- Purpose: the middle spindle of a servo's gear train. It carries one wheel and drives the next.
- Bearings: two brass bushes on one axis, 2.01 mm bore, 2 mm long. Their thrust faces look at each other, at z = 0 and z = 4.55.
- Driven wheel: 32 teeth, module 0.4, 20 degrees, shift -0.4, centres 8.4 mm, from z = 2.0 to 4.45. Reduction 3.2:1.
- Carried wheel: a crown 1.7 mm thick, from z = 0.1 to 1.8, with a hole broached to suit. Its own teeth hang about 4.5 mm below the crown's middle, so it must sit firmly.
- Stall: 0.28 N·m, with up to 140 N on the upper bush.
- Speed to 1,500 rpm, greased.
- 3,000 a year.

Ten teeth of module 0.4 fit the centres and the ratio; a shift of +0.4 strengthens them. Bored for a 2 mm pin, the 3.32 mm root would keep only about 0.65 mm of wall. The bushes allow a solid pinion with its own journals, so that is what I make.

The body is 4.45 mm long, with 0.1 mm of end float. Each journal is 1.98 mm across and 1.9 mm long. At the upper one 140 N acts about 1.1 mm out, giving 140 × 1.1 / 0.76 = 200 MPa in bending, which is light for hardened 420 stainless steel.

The lower 1.8 mm of the teeth is turned down from 5.12 to 4.6 mm. The carried wheel is pressed on there against the shoulder, and the pinion's end stands 0.1 mm below it to run on the bush. The seat is ground together with the journals after hardening, because an overhung wheel needs a true, tight seat.

The model, in build123d:

```python
"""Pinion 2."""

from collections import namedtuple
from math import acos, cos, pi, radians, sin, tan
from build123d import *

lead_in = 0.3
Gear = namedtuple("Gear", "module teeth shift backlash")
pressure_angle = 20
shift = 0.4
pinion_2 = Gear(0.4, 10, shift, 0)
pinion_2_length = 4.45
seat_2_d = 4.6
gear_chamfer = 0.1
seat_2_length = 1.8  # pinion 2 stands out under the crown, so that it alone runs on the bush
journal_d, journal_length = 1.98, 1.9  # pinion 2 is cut on its own spindle, which runs in the bushes


def polar(r, angle):
    return r * cos(angle), r * sin(angle)


def tip_d(gear):
    return gear.module * (gear.teeth + 2 + 2 * gear.shift)


def root_d(gear):
    return tip_d(gear) - 4.5 * gear.module


def base_d(gear):
    return gear.module * gear.teeth * cos(radians(pressure_angle))


def half_tooth(gear, r):
    """Half the angle that an involute tooth fills at radius r, in radians."""
    pressure, roll = radians(pressure_angle), acos(min(base_d(gear) / 2 / r, 1))
    thickness = gear.module * (pi / 2 + 2 * gear.shift * tan(pressure)) - gear.backlash
    return thickness / (gear.module * gear.teeth) + tan(pressure) - pressure - tan(roll) + roll


def tooth_gaps(gear):
    """All the gaps of a gear, with rounded roots; a tooth stands on +X."""
    root, outside = root_d(gear) / 2, tip_d(gear) / 2 + 0.1 * gear.module
    start = max(base_d(gear) / 2, root + 0.3 * gear.module)
    radii = [start + (outside - start) * k / 4 for k in range(5)]
    left = [polar(r, pi / gear.teeth - half_tooth(gear, r)) for r in radii]
    right = [(x, -y) for x, y in left]
    with BuildSketch() as gap:
        with BuildLine():
            Spline(left)
            ThreePointArc(left[-1], (outside, 0), right[-1])
            Spline(right)
            ThreePointArc(right[0], (root, 0), left[0])
        make_face()
    with BuildSketch() as gaps:
        with PolarLocations(0, gear.teeth, start_angle=180 / gear.teeth):
            add(gap.sketch)
    return gaps.sketch


def half_section(points):
    """A turned outline (radius, height), ready to revolve about Z."""
    with BuildSketch(Plane.XZ) as sketch:
        Polygon(*points, align=None)
    return sketch.sketch


def pinion_outline(gear, length, seat_d=None, seat_length=0):
    """A pinion as turned, from its seat end up."""
    tip, c = tip_d(gear) / 2, gear_chamfer
    seat = [(seat_d / 2 - lead_in, 0), (seat_d / 2, lead_in), (seat_d / 2, seat_length), (tip, seat_length)] if seat_d else [(tip, 0)]
    return [*seat, (tip, length - c), (tip - c, length)]


def pinion_2_outline():
    """With a journal at each end."""
    r, c, top = journal_d / 2, lead_in, pinion_2_length + journal_length
    return [(r - c, -journal_length), (r, c - journal_length), (r, 0), *pinion_outline(pinion_2, pinion_2_length, seat_2_d, seat_2_length),
            (r, pinion_2_length), (r, top - c), (r - c, top)]


gear = pinion_2
length = pinion_2_length
section = [(0, -journal_length), *pinion_2_outline(), (0, pinion_2_length + journal_length)]

with BuildPart() as part:
    revolve(half_section(section), Axis.Z)
    extrude(tooth_gaps(gear), length, dir=(0, 0, 1), mode=Mode.SUBTRACT)

result = part.part
```
